Front half of a microscope camera's housing; it alone sets mount against sensor. Datum: rear joint face, z = 0, on the optical axis; z forward, y up.

- Joint: 80 x 80 mm frame, corners R12; four M2.5 screws on a 66 mm square, 4 mm in.
- Mount flange: 53.9 across, on a shim seated at z = 4.3; three M2 on a 45 circle at 30, 150 and 270 degrees, 4.4 in.
- Filter holder: 27.5 disc seated at z = 1.8; M1.6 at x = ±10.3, 3 in; its 15.4 x 17.4 hood ends at z = -1.2, flush with a land for 19 x 21 foam.
- Circuit board: front at z = -3.19; four M2 on 46 x 36, 4 in; 2.5 x 6 dowels at (-14, 18) and (12, 18), standing out 2.5. A thermal pad pushes forward on the controller chip on its back, 10 x 10 at (-1, 16).
- Stand: 1/4-20 screw from above, 5 in; its plate must clear the frame.
- Loads: 1 N m at the flange, 35 N along the board.
- Ethanol wipes; black.
- 5,000 a year.

One piece has to hold shim and board 7.49 mm apart, so it is a stiff A380 die-casting with the working faces milled: flange seat, boss tops, joint face and stand seat. Powder coat covers the rest.

Walls are 2.5 mm, or 2.1 round the flange's recess, with 1.5 degrees of draft on the outer sides and 3 inside. The recess is bored to 54 mm, which leaves the flange 0.05 mm of play a side. The opening for the hood is 0.3 mm clear all round.

Each case screw runs up into a round bump on the front. The bump ends 7 mm above the joint face and the drilling at 6.1, so the hole stays closed to ethanol. Board bosses are 5 mm across. The two dowel bosses are reamed to 2.48 mm for a press fit and end level with the others, so they support the board as well.

The stand's thread sits in a lug on top, 7 mm deep. Its seat is faced 0.2 mm proud of the frame, so that the plate bears on the lug.

The part in CadQuery (millimetres):

```python
"""Front shell."""

from math import cos, radians, tan
import cadquery as cq

SIDE = 80
CORNER = 12
RIM = 1.5
DRAFT, CORE_DRAFT, BLEND = 1.5, 3, 0.8
STOCK = 0.4  # for milling the casting's faces, which are drawn finished here; only the lug's length uses it
CASE_PITCH = 66
CASE_SCREW = (2.5, 8)
LEDGE, SKIRT_Z, FACE_Z, FRONT_SLOPE = 0.5, 3, 8, 39
BUMP_D, BUMP_Z, BUMP_EDGE, ROOT_BLEND = 6.4, 7, 0.5, 1.2
LUG_W, LUG_FOOT, LUG_Z, LUG_END_R, LUG_EDGE = 9, 30, 11.8, 2.5, 0.7
LUG_TOP = SIDE / 2 + 0.2  # faced square, and just proud of the frame, so that a tripod plate seats on it
LUG_STOCK = 0.6
TRIPOD_D, TRIPOD_Z = 6.35, 5  # tripod socket
RECESS_D, RECESS_EDGE = 54, 0.3
FRONT_WALL, BOSS_D = 2.5, 5
WELL_D, LAND_Z = 29.5, -1.2
TAPS = {1.6: (0.35, 1.25), 2: (0.4, 1.6), 2.5: (0.45, 2.05), TRIPOD_D: (1.27, 5.1)}  # pitch, drill
THREAD_DEPTH = {2: 5.6, 2.5: 5.4, TRIPOD_D: 7}  # of the blind holes, with three or four pitches for the tap's lead past the case and board screws
MOUNT_FOCUS = 17.526
FLANGE_L = 11
COLLAR_Z = 15.5
SCREW_CIRCLE = 45
FLANGE_SCREW = (2, 8)
SHIM_T = 0.2
FLANGE_Z = COLLAR_Z - FLANGE_L
SEAT_Z = FLANGE_Z - SHIM_T
FILTER = (14, 17.5, 1)
HOLDER_T = 2.2
HOLDER_Z = SEAT_Z - 0.3  # clear of the flange with the thinnest shim
HOLDER_PITCH = 20.6
HOLDER_SCREW = (1.6, 4)
WELL_Z = HOLDER_Z - HOLDER_T
APERTURE, HOOD_WALL, HOOD_PLAY = (13, 15), 1.2, 0.3  # the holder's hood reaches through the shell to the gasket
SOFT_R = 1
IMAGE_H = 0.7
SENSOR_GLASS = 0.4
BOARD_Z = round(COLLAR_Z - MOUNT_FOCUS - (FILTER[2] + SENSOR_GLASS) / 3 - IMAGE_H, 2)  # glass moves the image back by a third of its thickness
BOARD_PITCH = (46, 36)
BOARD_SCREW = (2, 6)
CHIP_AT = (-1, -16)  # the controller's middle as seen from behind, with y down: here it lies at y = 16
REST_PITCH = 26  # two rests beside the controller bear the pad's push, and their dowels centre the sensor
DOWEL_IN = 3.5
DOWEL_SEAT = 2.48
DOWEL_DRILL, DOWEL_REAMED, DOWEL_DRILLED = 2.3, DOWEL_IN + 0.7, DOWEL_IN + 1.5
CASE_SCREWS = cq.Workplane().rarray(CASE_PITCH, CASE_PITCH, 2, 2)
FLANGE_SCREWS = cq.Workplane().polarArray(SCREW_CIRCLE / 2, 30, 360, 3)
HOLDER_SCREWS = cq.Workplane().rarray(HOLDER_PITCH, 1, 2, 1)
BOARD_SCREWS = cq.Workplane().rarray(*BOARD_PITCH, 2, 2)
RESTS = cq.Workplane().pushPoints(
    [(CHIP_AT[0] + side * REST_PITCH / 2, BOARD_PITCH[1] / 2) for side in (-1, 1)]
)


def lean(height, angle):
    return height * tan(radians(angle))


def edges_at(body, z):
    return [
        e for e in body.edges().vals()
        if all(abs(e.positionAt(t).z - z) < 0.01 for t in (0, 0.3, 0.5))
    ]


def above(edges, z):
    return [e for e in edges if e.Center().z > z + 0.1]


def seams(body, *parts):
    """The edges of a body where its parts meet."""
    own = cq.Compound.makeCompound([e for part in parts for e in part.edges().vals()])
    return [
        e for e in body.edges().vals()
        if cq.Vertex.makeVertex(*e.positionAt(0.4).toTuple()).distance(own) > 1e-4
    ]


def placed(body, points):
    return points.eachpoint(lambda loc: body.val().moved(loc))


def rounded(width, height, corner, z, y=0):
    return (
        cq.Workplane(origin=(0, y, z))
        .sketch().rect(width, height).vertices().fillet(corner).finalize()
    )


def drill_depth(d):
    return THREAD_DEPTH[d] + 1.6 * TAPS[d][0]


def blind_thread(points, d):
    """The room of blind tapped holes, from the plane of their points along its normal."""
    thread = points.circle(d / 2).extrude(THREAD_DEPTH[d])
    return thread.union(points.circle(TAPS[d][1] / 2).extrude(drill_depth(d)))


def crown(side, corner, foot, shoulder, top, draft, slope):
    """A rounded square that rises with draft to its shoulder, then slopes in to a flat top."""
    inset = lean(shoulder - foot, draft)
    skirt = rounded(side, side, corner, foot).extrude(shoulder - foot, taper=draft)
    return skirt.union(
        rounded(side - 2 * inset, side - 2 * inset, corner - inset, shoulder)
        .extrude(top - shoulder, taper=slope)
    )


def post(d, foot, top, edge=0):
    """A drafted round boss, d across at its top."""
    body = (
        cq.Workplane(origin=(0, 0, foot))
        .circle(d / 2 + lean(abs(top - foot), CORE_DRAFT))
        .extrude(top - foot, taper=CORE_DRAFT)
    )
    if edge:
        body = body.newObject(edges_at(body, top)).fillet(edge)
    return body


def rim():
    plate = rounded(SIDE, SIDE, CORNER, 0).extrude(RIM, taper=DRAFT)
    return plate.newObject(edges_at(plate, RIM)).fillet(0.3)


def lug(top, foot):
    grow = lean(RIM - foot, DRAFT)
    body = (
        cq.Workplane(origin=(0, (LUG_FOOT + top) / 2, foot))
        .rect(LUG_W + 2 * grow, top - LUG_FOOT + 2 * grow)
        .extrude(LUG_Z - foot, taper=DRAFT)
        .edges("|Y").edges(">Z").fillet(LUG_W / 2 - 0.5)
    )
    return body.newObject(above(body.faces("<Y").edges().vals(), RIM)).fillet(LUG_END_R)


def front_room():
    """The hollow of the front shell, round its corner bosses, lug and hub."""
    inset, roof = LEDGE + FRONT_WALL, FACE_Z - FRONT_WALL
    room = crown(SIDE - 2 * inset, CORNER - inset, 0, SKIRT_Z - 1, roof, CORE_DRAFT, FRONT_SLOPE)
    room = room.newObject(edges_at(room, roof) + edges_at(room, SKIRT_Z - 1)).fillet(2)

    bosses = (
        cq.Workplane(origin=(0, 0, roof))
        .polarArray(CASE_PITCH / 2 / cos(radians(45)) + BUMP_D / 2, 45, 360, 4)
        .slot2D(2 * BUMP_D, BUMP_D)
        .extrude(-roof, taper=CORE_DRAFT)
    )
    cored = room.cut(bosses)
    room = cored.newObject(above(seams(cored, room, bosses), 0)).fillet(BLEND)

    hub = post(RECESS_D + 2 * FRONT_WALL - 1, FACE_Z, SEAT_Z - FRONT_WALL, BLEND)
    cored = room.cut(hub)
    room = cored.newObject(seams(cored, room, hub)).fillet(BLEND)

    return room.cut(
        rounded(LUG_W + 1, SIDE - RECESS_D - 2, 2, roof, y=SIDE / 2)
        .extrude(-roof, taper=CORE_DRAFT)
    )


def front_casting():
    hub = SEAT_Z - FRONT_WALL
    shell = crown(SIDE - 2 * LEDGE, CORNER - LEDGE, RIM, SKIRT_Z, FACE_Z, DRAFT, FRONT_SLOPE)
    shell = shell.newObject(edges_at(shell, FACE_Z)).fillet(BLEND)

    root = lug(SIDE / 2 - LEDGE, RIM)
    joined = shell.union(root)
    shell = joined.newObject(above(seams(joined, shell, root), SKIRT_Z)).fillet(ROOT_BLEND)

    bumps = placed(post(BUMP_D, SKIRT_Z, BUMP_Z, BUMP_EDGE), CASE_SCREWS)
    joined = shell.union(bumps)
    shell = joined.newObject(seams(joined, shell, bumps)).fillet(ROOT_BLEND)

    shell = shell.union(rim())
    # The lug runs on over the rim, with stock for its seat
    shell = shell.union(lug(LUG_TOP + LUG_STOCK - lean(RIM + STOCK, DRAFT), 0))
    shell = shell.newObject(above(shell.faces(">Y").edges().vals(), 0)).fillet(LUG_EDGE)
    shell = shell.cut(front_room())

    # Gasket land, bosses for flange and board, and the board's rests
    shell = (
        shell
        .union(post(WELL_D + 2 * FRONT_WALL - 1, hub, LAND_Z, BLEND))
        .union(placed(post(BOSS_D, hub, LAND_Z), FLANGE_SCREWS))
        .union(placed(post(BOSS_D, hub, BOARD_Z), RESTS))
    )
    shell = shell.newObject([e for e in edges_at(shell, hub) if e.IsClosed()]).fillet(BLEND)

    bosses = placed(post(BOSS_D, FACE_Z - 1, BOARD_Z), BOARD_SCREWS)
    joined = shell.union(bosses)
    shell = joined.newObject(seams(joined, shell, bosses)).fillet(0.6)

    # Cored recess for the flange, and well for the filter holder
    return (
        shell
        .cut(post(RECESS_D - 0.4, FACE_Z, SEAT_Z, 0.5))
        .cut(post(WELL_D, FACE_Z, WELL_Z, BLEND))
    )


def aperture():
    grow = HOOD_WALL + HOOD_PLAY + lean(WELL_Z - LAND_Z, CORE_DRAFT)
    return (
        rounded(APERTURE[0] + 2 * grow, APERTURE[1] + 2 * grow, SOFT_R + grow, WELL_Z)
        .extrude(LAND_Z - WELL_Z, taper=CORE_DRAFT)
    )


shell = (
    front_casting()
    .cut(aperture())
    .cut(cq.Workplane(origin=(0, 0, SEAT_Z)).circle(RECESS_D / 2).extrude(FACE_Z - SEAT_Z))
    .edges(cq.selectors.NearestToPointSelector((0, 0, FACE_Z))).chamfer(RECESS_EDGE)
    .cut(cq.Workplane("XZ", origin=(0, LUG_TOP, 0)).rect(SIDE, SIDE).extrude(-5))
    .cut(RESTS.circle(DOWEL_SEAT / 2).extrude(DOWEL_REAMED).translate((0, 0, BOARD_Z)))
    .cut(RESTS.circle(DOWEL_DRILL / 2).extrude(DOWEL_DRILLED).translate((0, 0, BOARD_Z)))
    .cut(FLANGE_SCREWS.circle(FLANGE_SCREW[0] / 2).extrude(SIDE, both=True))
    .cut(HOLDER_SCREWS.circle(HOLDER_SCREW[0] / 2).extrude(SIDE, both=True))
)
for screws, z, (d, _) in ((CASE_SCREWS, 0, CASE_SCREW), (BOARD_SCREWS, BOARD_Z, BOARD_SCREW)):
    shell = shell.cut(blind_thread(screws, d).translate((0, 0, z)))
shell = shell.cut(blind_thread(cq.Workplane("XZ", origin=(0, LUG_TOP, TRIPOD_Z)), TRIPOD_D))

result = shell
```
